Needed: a small roller for the running gear of a rail-hung robot. Some run against the underside of the rail's flange, others on the back of a drive belt.

- It turns on a sealed ball bearing, 10 × 26 × 8 mm, whose inner ring is held between a 14 mm spacer and either a second one or a 16 mm screw head.
- The bearing's axis lies 18 to 18.5 mm from the flange.
- In the tightest place the roller runs in a slot 13 mm wide, with the bearing in its middle.
- Load: 208 N, radial, all the time. Speed: up to 5.65 m/s at the rim.
- The rail is aluminium and must not be scored. Hosing down and dust; no greasing.
- The bearing must stay in place without loose parts, and go in by hand press.
- 360 a year.

At 5.65 m/s on an 18 mm radius the roller turns at about 3,000 rpm, against bare aluminium. Acetal runs there without grease, takes up little water and is springy enough to hold a bearing by itself. It is turned from bar; 360 a year would not repay a mould.

The tread is 36 mm across and 12 wide, which leaves 0.5 mm on each side in the 13 mm slot. Its edges are chamfered by 1 mm.

Inside, the bearing stops against a lip 2 mm thick with a 22 mm hole, well clear of the 14 mm spacers. Its seat is 25.94 mm, so the 26 mm ring sits tight. At the other side a bead of 25.3 mm holds it in; the ring stretches the bead by 0.7 mm, under 3 percent, as it snaps past. A flare from 27 mm leads it in. Tread and seat are cut in one chucking, so that they run true to each other.

The part in build123d (millimetres):

```python
"""Roller."""

from functools import cache
from build123d import *

B6000 = (10, 26, 8)
ROLLER_D = 36
ROLLER_W = 12
ROLLER_LIP = 2
ROLLER_BEAD = 25.3
UP = (Align.CENTER, Align.CENTER, Align.MIN)
CUT = Mode.SUBTRACT


def disc(d, z0, z1, mode=Mode.ADD, at=(0, 0)):
    with Locations((*at, z0)):
        Cylinder(d / 2, z1 - z0, align=UP, mode=mode)


def outline(points, radius=0, inset=0):
    """A polygon's face with rounded corners, set in all round."""
    turning = sum(a[0] * b[1] - a[1] * b[0] for a, b in zip(points, points[1:] + points[:1]))
    with BuildSketch() as sketch:
        Polygon(*(points if turning > 0 else points[::-1]), align=None)
        if radius:
            fillet(sketch.vertices(), radius)
        if inset:
            offset(amount=-inset)
    return sketch.face()


def turned(profile):
    """Revolves (diameter, z) points about z."""
    revolve(Plane.XZ * outline([(d / 2, z) for d, z in profile]), Axis.Z)


ROLLER_OUTSIDE = [(ROLLER_D - 2, -ROLLER_W / 2), (ROLLER_D, 1 - ROLLER_W / 2), (ROLLER_D, ROLLER_W / 2 - 1), (ROLLER_D - 2, ROLLER_W / 2)]
ROLLER_SEAT = B6000[1] - 0.06  # the bearing snaps in behind a bead
ROLLER_INSIDE = [(22, -ROLLER_W / 2), (22, ROLLER_LIP - ROLLER_W / 2), (ROLLER_BEAD, ROLLER_LIP - ROLLER_W / 2), (ROLLER_BEAD, ROLLER_W / 2 - 1.5), (B6000[1] + 1, ROLLER_W / 2)]


def lathe_part(outside, inside=None):
    turned(outside + (inside or [(0, outside[0][1]), (0, outside[-1][1])])[::-1])


@cache
def make_roller():
    with BuildPart() as roller:
        lathe_part(ROLLER_OUTSIDE, ROLLER_INSIDE)
        disc(ROLLER_SEAT, -B6000[2] / 2, B6000[2] / 2, CUT)
    return roller.part


result = make_roller()
```
